A removable cover over and behind a model aircraft's wing carries an antenna housing. Stations run aft from the nose, heights from the pod's axis, in mm.

- Outer surface, as station: half width / belly / crown / narrowing above. 760: 89/-80/101/0.15; 820: 86/-62/103/0.2; 880: 76/-27/124/0.25; 920: 65/7/143/0.1; 950: 54/35/156/0.04; 985: 43/67/166/0.01; 1018: 38/93/169/0, where the motor mount begins.
- Seam: height 56 to station 880, then straight to 131 at 1023.
- Wing top at the centre: 91.7 at 694, 88.9 at 725, 84.6 at 756, 78.8 at 786, straight to 57.4 at 878.
- Inner hood behind 880: 1.55 under the outer surface.
- Wing's rear bolts, under the cover: two M5 heads, 8.5 across, at station 822, 13 either side of the centre, up to height 73.
- Housing: 112 across, centre 762, base at 104; three 2.9 screws on radius 46, one forward; lead 35 aft of centre.
- M5 bolts in cups, 14 across and 7 deep under 22 rims: 875 (rim 115) and 950 (rim 150). Seats lie 9 below the rims.
- Fairing ahead: bonded on, round a 110.2 circle about 762.
- Air loads only; 40 a year.

The surface curves both ways and forty a year cannot repay a mould, so the deck is sintered in PA12.

Its wall is 1 mm. Over the inner hood that leaves 0.55 mm of clearance, so it drops on without rubbing. It stops 0.6 mm short of the motor mount and clears the wing by 0.15.

The antenna housing stands on a round plinth 110 mm across, 1 mm inside the housing's edge. Its top is 1.5 mm thick, with three 3.2 mm screw holes and a 10 mm hole for the lead. A 28 mm wide opening in the plinth's rear lets the lead run on into the pod.

At each bolt a boss reaches down to the seat. It has a 14.2 mm bore for the cup and a 2 mm floor, so the bolt clamps the floor on the seat and does not pull on the thin shell.

CAD program (build123d, mm):

```python
"""Deck. Covers the wing's rear bolts and the rear pod, and carries the radome on a plinth."""

import functools
import math
from bisect import bisect
from itertools import accumulate, pairwise
from build123d import *

BOND = 0.1  # glue line
M5_CLEAR = 5.5
HALF_SPAN = 1392.5
ROOT_LE, TIP_LE = 572, 682
ROOT_CHORD, TIP_CHORD = 306, 204
WING_Z = 310
EDGE_T = 1.4  # thickness of every trailing edge
AIRFOIL = ((20, -0.45), (15, -0.4), (10, -0.15), (5, 0.35), (2.5, 0.85), (1, 1.5), (0, 2.9), (1, 4.7), (2.5, 6), (5, 7.5),
           (10, 9.3), (15, 10.4), (20, 11.1), (30, 11.5), (40, 11.2), (50, 10.3), (60, 8.9), (70, 7))
TAIL_SLOPE = AIRFOIL[-1][1] / (100 - AIRFOIL[-1][0])
POD_Z = 254
POD_R = 91
COVER_WALL = 1
MIDDLE_JOINT = 556
NECK_Y = 1018
TAILCONE = ((556, 91, -91, 91, 0), (620, 91, -91, 95, 0.02), (700, 91, -89, 99, 0.07), (760, 89, -80, 101, 0.15),
            (820, 86, -62, 103, 0.2), (880, 76, -27, 124, 0.25), (920, 65, 7, 143, 0.1), (950, 54, 35, 156, 0.04),
            (985, 43, 67, 166, 0.01), (1018, 38, 93, 169, 0))
HATCH_GAP = 0.6
SADDLE_Z = WING_Z - POD_Z
DECK_KNEE = 880
RADOME_Y = 762
RADOME_D = 112
RADOME_FLAT = 62
RADOME_Z = 104
RADOME_SCREW_R = 46
WELLS = ((875, 115), (950, 150))  # station and height of the rim
WELL_D = 22
WELL_BORE = 14
WELL_DEPTH = 7
WELL_FLOOR = 2
MOTOR_Z = 385  # the motor's shaft; this, WING_Z and POD_Z count from the runway


def sin(degrees):
    return math.sin(math.radians(degrees))


def cos(degrees):
    return math.cos(math.radians(degrees))


def smooth(rows, at):
    """The row at a station, on cubics that pass through the given rows and never overshoot them."""
    rates = [[(v - u) / (b[0] - a[0]) for u, v in zip(a, b)] for a, b in pairwise(rows)]
    slopes = [rates[0], *([2 * p * q / (p + q) if p * q > 0 else 0 for p, q in zip(a, b)] for a, b in pairwise(rates)), rates[-1]]
    k = min(max(bisect([row[0] for row in rows], at) - 1, 0), len(rows) - 2)
    step = rows[k + 1][0] - rows[k][0]
    t = (at - rows[k][0]) / step
    return [(1 + 2 * t) * (1 - t) ** 2 * a + t * (1 - t) ** 2 * step * p + t * t * (3 - 2 * t) * b + t * t * (t - 1) * step * q
            for a, b, p, q in zip(rows[k], rows[k + 1], slopes[k], slopes[k + 1])][1:]


def slab(outline, low, high, plane=Plane.XY):
    """An outline on a plane, extruded between two heights."""
    with BuildPart() as part:
        with BuildSketch(plane.offset(low)):
            Polygon(*outline, align=None)
        extrude(amount=high - low, dir=plane.z_dir)
    return part.part


def block(x, y, z):
    """A box between limits in X, Y and Z."""
    x, y, z = sorted(x), sorted(y), sorted(z)
    return Solid.make_box(x[1] - x[0], y[1] - y[0], z[1] - z[0], Plane((x[0], y[0], z[0])))


def turned(profile):
    """A profile of (radius, height) revolved about Z."""
    with BuildPart() as part:
        with BuildSketch(Plane.XZ):
            Polygon(*profile, align=None)
        revolve(axis=Axis.Z)
    return part.part


UP = (Align.CENTER, Align.CENTER, Align.MIN)
DOWN = (Align.CENTER, Align.CENTER, Align.MAX)


def chord(x):
    return ROOT_CHORD + (TIP_CHORD - ROOT_CHORD) * abs(x) / HALF_SPAN


def station(x, percent):
    return ROOT_LE + (TIP_LE - ROOT_LE) * abs(x) / HALF_SPAN + chord(x) * percent / 100


AIRFOIL_RUN = [0, *accumulate(math.dist(a, b) for a, b in pairwise(AIRFOIL))]
AIRFOIL_ENDS = (Vector(0, -1, 0), Vector(0, 1, -TAIL_SLOPE).normalized())
AIRFOIL_LINE = Edge.make_spline([Vector(0, *p) for p in AIRFOIL], AIRFOIL_ENDS, parameters=AIRFOIL_RUN, scale=False)
AIRFOIL_WAYS = [AIRFOIL_LINE.tangent_at(Vector(0, *p)) for p in AIRFOIL]


def wing_section(x, inset):
    """The airfoil at an offset. It runs on a little past the trailing edge and below the flat underside."""
    size, past = chord(x) / 100, 3
    points = [Vector(x, station(x, u) + inset * d.Z, EDGE_T + h * size - inset * d.Y) for (u, h), d in zip(AIRFOIL, AIRFOIL_WAYS)]
    curve = Edge.make_spline(points, [d * size for d in AIRFOIL_ENDS], parameters=AIRFOIL_RUN, scale=False)
    end = points[-1] + Vector(0, 1, -TAIL_SLOPE) * (station(x, 100) + past + inset - points[-1].Y)
    corners = (points[-1], end, Vector(x, end.Y, -6 - inset), Vector(x, points[0].Y, -6 - inset), points[0])
    return Wire([curve, *(Edge.make_line(a, b) for a, b in pairwise(corners))])


def wing_body(inset, *offsets):
    return Solid.make_loft([wing_section(x, inset) for x in offsets], ruled=True)


def tailcone_point(y, angle, inset=0.0):
    """A point of the rear pod, at an angle from the belly, that far under its outer face."""
    def outer(at, turn):
        half, belly, crown, egg = smooth(TAILCONE, at)
        return Vector(half * sin(turn) * (1 + egg * cos(turn)), at, (crown + belly) / 2 - (crown - belly) / 2 * cos(turn))
    normal = (outer(y + 2, angle) - outer(y - 2, angle)).cross(outer(y, angle + 1) - outer(y, angle - 1)).normalized()
    level = Vector(normal.X, 0, normal.Z)
    return outer(y, angle) - level * (inset / level.length ** 2)


def tailcone_section(y, inset):
    return Wire([Edge.make_spline([tailcone_point(y, 15 * k, inset) for k in range(24)], periodic=True, parameters=list(range(25)))])


@functools.cache
def whole_tailcone(inset):
    return Solid.make_loft([tailcone_section(y, inset) for y in range(MIDDLE_JOINT - 7, NECK_Y + 15, 15)])


def tailcone(inset, start, end):
    """The rear pod between two stations, that far under its outer face."""
    with BuildPart() as length:
        add(whole_tailcone(inset))
        add(block((-2 * POD_R, 2 * POD_R), (start, end), (-2 * POD_R, 2 * POD_R)), mode=Mode.INTERSECT)
    return length.part


RADOME_SCREWS = [(RADOME_SCREW_R * sin(120 * k), RADOME_SCREW_R * -cos(120 * k)) for k in range(3)]


def below_deck(lift=0.0):
    """All that lies under the seam between the pod and its deck."""
    knee = [(MIDDLE_JOINT - 5, SADDLE_Z + lift), (DECK_KNEE, SADDLE_Z + lift), (NECK_Y + 5, MOTOR_Z - POD_Z + lift)]
    return slab([*knee, (NECK_Y + 5, -2 * POD_R), (MIDDLE_JOINT - 5, -2 * POD_R)], -2 * POD_R, 2 * POD_R, Plane.YZ)


@functools.cache
def wing_room():
    """The wing's centre, with clearance, in the pod's heights."""
    with BuildPart() as room:
        add(Pos(0, 0, SADDLE_Z) * wing_body(-0.15, -POD_R - 10, 0, POD_R + 10))
    return room.part


WELL_BOSS_R = WELL_D / 2 + 1.4
PLINTH_D = RADOME_D - 2

floor, stem = -WELL_DEPTH - WELL_FLOOR, WELL_BORE / 2 + 1.2
with BuildPart() as bosses:
    with Locations(*[(0, y, rim) for y, rim in WELLS]):
        add(turned([(0, floor), (stem, floor), (stem, -5), (WELL_BOSS_R, -4), (WELL_BOSS_R, 20), (0, 20)]))
    add(tailcone(COVER_WALL / 2, RADOME_Y, NECK_Y), mode=Mode.INTERSECT)
with BuildPart() as deck:
    add(tailcone(0, RADOME_Y, NECK_Y - HATCH_GAP))
    add(tailcone(COVER_WALL, RADOME_Y - 1, NECK_Y + 1), mode=Mode.SUBTRACT)
    with Locations((0, RADOME_Y, RADOME_Z)):
        Cylinder(PLINTH_D / 2, RADOME_Z - SADDLE_Z, align=DOWN)
        with Locations((0, 0, -1.5)):
            Cylinder(PLINTH_D / 2 - COVER_WALL, RADOME_Z, align=DOWN, mode=Mode.SUBTRACT)
        with Locations(*RADOME_SCREWS):
            Cylinder(1.6, 6, mode=Mode.SUBTRACT)
        with Locations((0, RADOME_FLAT / 2 + 4)):
            Cylinder(5, 6, mode=Mode.SUBTRACT)  # antenna lead
        with Locations((0, PLINTH_D / 2, -7)):
            Box(28, 24, 30, align=DOWN, mode=Mode.SUBTRACT)  # open towards the rear pod
    add(below_deck(BOND), mode=Mode.SUBTRACT)
    add(wing_room(), mode=Mode.SUBTRACT)
    add(bosses.part)
    with Locations(*[(0, y, rim) for y, rim in WELLS]):
        Cylinder(WELL_D / 2 + 0.2, 20, align=UP, mode=Mode.SUBTRACT)
        Cylinder(WELL_BORE / 2 + BOND, WELL_DEPTH, align=DOWN, mode=Mode.SUBTRACT)
        Cylinder(M5_CLEAR / 2, -floor, align=DOWN, mode=Mode.SUBTRACT)

result = deck.part
```
